On one jaw of a robot's gripper, springs take up the tolerance of the castings. This part slides on a stud, sits over the springs and presses on the casting.

- Datum: the seat that the stud is screwed to, 56 x 50 mm. The stem is 22 mm wide up to 28 mm, where a 28 mm spigot begins; the spigot enters a 30 mm hole in the casting.
- Disc springs round the stem: 45 mm outside, 15.5 mm high as fitted, pressing with 2,070 N. They rise to about 3,650 N.
- Travel: 3 mm, then a solid stop on the seat, so that the springs are never flattened.
- Without a casting, the spigot's shoulder must hold the part in place.
- Rough iron faces, grit and coolant.
- 800 a year.

The collar is a cup turned upside down over the springs. Its outside is 56 mm, the longer side of the seat, and gives the casting a broad ring round the 30 mm hole: 3,650 N on about 1,400 mm² is 2.6 MPa.

It reaches from 3 to 28 mm above the seat. The 3 mm gap below is the travel, and the skirt's rim is the solid stop. The springs then still have 12.5 mm of height. At the top, the spigot's 28 mm shoulder overlaps the 22.1 mm bore and keeps the collar on.

The springs sit in a 46 mm bore with 0.5 mm of room all round, behind a 5 mm skirt. The top is 12.5 mm thick and guides the collar on the stem with 0.1 mm of play.

42CrMo4 resists dents from rough iron. The piece is turned from bar and zinc plated.

The part in build123d (millimetres):

```python
"""Spring collar."""

import math
from collections import namedtuple
from build123d import *

Ring = namedtuple("Ring", "bore d width")


def polar(radius, angle, at=(0, 0)):
    return at[0] + radius * math.cos(math.radians(angle)), at[1] + radius * math.sin(math.radians(angle))


LEAD_IN = 1
PITCH = {3: 0.5, 4: 0.7, 5: 0.8, 6: 1, 8: 1.25, 10: 1.5, 12: 1.75, 14: 1.5, 16: 2, 20: 2.5, 24: 3, 27: 2}  # coarse, but for M14 and M27, which are fine
DRILL_POINT = 118
STUD = ((0, 0), (28, 0), (28, 23), (25, 26), (14, 28), (14, 41), (8, 55), (0, 55))
DISC_STACK, COLLAR_TRAVEL = Ring(22.4, 45, 15.5), 3  # six DIN 2093 B 45 in series, 18.3 when free
CUT = Mode.SUBTRACT


def spot(way, level, at=(0, 0)):
    u, v = at
    return Vector({"x": (level, u, v), "y": (u, level, v), "z": (u, v, level)}[way[-1]])


def toward(way):
    return spot(way, -1 if way[0] == "-" else 1)


def stand(way, level, at=(0, 0), angle=0):
    """The place of a piece whose z points that way, and whose x lies at that angle across it."""
    return Plane(spot(way, level, at), spot(way, 0, polar(1, angle)), toward(way)).location


def shape(points, corner=0):
    with BuildSketch(mode=Mode.PRIVATE) as sketch:
        area = sum(a[0] * b[1] - a[1] * b[0] for a, b in zip(points, (*points[1:], points[0])))
        Polygon(*(points if area > 0 else points[::-1]), align=None)
        if corner:
            fillet(sketch.vertices(), corner)
    return sketch.sketch


def turned(profile, axis="z", at=(0, 0), mode=Mode.ADD):
    """Revolves a profile of (radius, level) about an axis."""
    place = stand("+" + axis, 0, at)
    return revolve(place * (Plane.XZ * shape(profile)), Axis(place.position, toward("+" + axis)), mode=mode)


def stepped(*steps, edge=LEAD_IN, bore=False):
    """One side of a turned profile from (diameter, from, to) steps, with a lead-in on each outer corner."""
    sign, points = -1 if bore else 1, []
    for k, (d, start, end) in enumerate(steps):
        r = d / 2
        before = sign * (d - steps[k - 1][0]) / 2 if k else math.inf
        after = sign * (d - steps[k + 1][0]) / 2 if k + 1 < len(steps) else math.inf
        points += [(r - sign * edge, start), (r, start + edge)] if before > edge else [(r, start)]
        points += [(r, end - edge), (r - sign * edge, end)] if after > edge else [(r, end)]
    return tuple(points)


def closed(outside, inside=()):
    return (*outside, *(inside[::-1] or ((0, outside[-1][1]), (0, outside[0][1]))))


def pilot_drill(holes):
    """The diameter and full depth of the drill that opens a hole."""
    if holes.kind.startswith("tap"):
        return round(holes.d - PITCH[holes.d] + 0.01, 1), holes.depth + 3 * PITCH[holes.d] * (holes.kind == "tap")
    if holes.kind.startswith("ream"):
        return round(holes.d) - (0.5 if holes.d > 13 else 0.3), holes.depth
    return holes.d, holes.depth


def drill(*sets):
    """Drilled, counterbored, reamed and tapped holes; blind ones end in the drill's point."""
    for holes in sets:
        r, (core, deep) = holes.d / 2, pilot_drill(holes)
        mouth = [(holes.sink[0] / 2, 0), (holes.sink[0] / 2, -holes.sink[1]), (r, -holes.sink[1])] if holes.sink else [(r, 0)]
        point = core / 2 / math.tan(math.radians(DRILL_POINT / 2))
        floor = [(core / 2, -holes.depth), (core / 2, -deep), (0, -deep - point)] if deep > holes.depth else [(core / 2, -deep), (0, -deep - point)] if holes.kind == "ream" else [(0, -deep)]
        tool = turned(((0, 0), *mouth, (r, -holes.depth), *floor), mode=Mode.PRIVATE)
        add([holes.frame * stand(holes.way, holes.level, at) * tool for at in holes.points], mode=CUT)


def lathe_piece(profile, *holes):
    with BuildPart() as piece:
        turned(closed(*profile))
        drill(*holes)
    return piece.part


STEM_D, STEM_TOP = 22, STUD[4][1]
SPRING_COLLAR = (stepped((2 * STUD[1][0], COLLAR_TRAVEL, STEM_TOP), edge=2), stepped((DISC_STACK.d + 1, COLLAR_TRAVEL, DISC_STACK.width), (STEM_D + 0.1, DISC_STACK.width, STEM_TOP), edge=0.5, bore=True))

result = lathe_piece(SPRING_COLLAR)
```
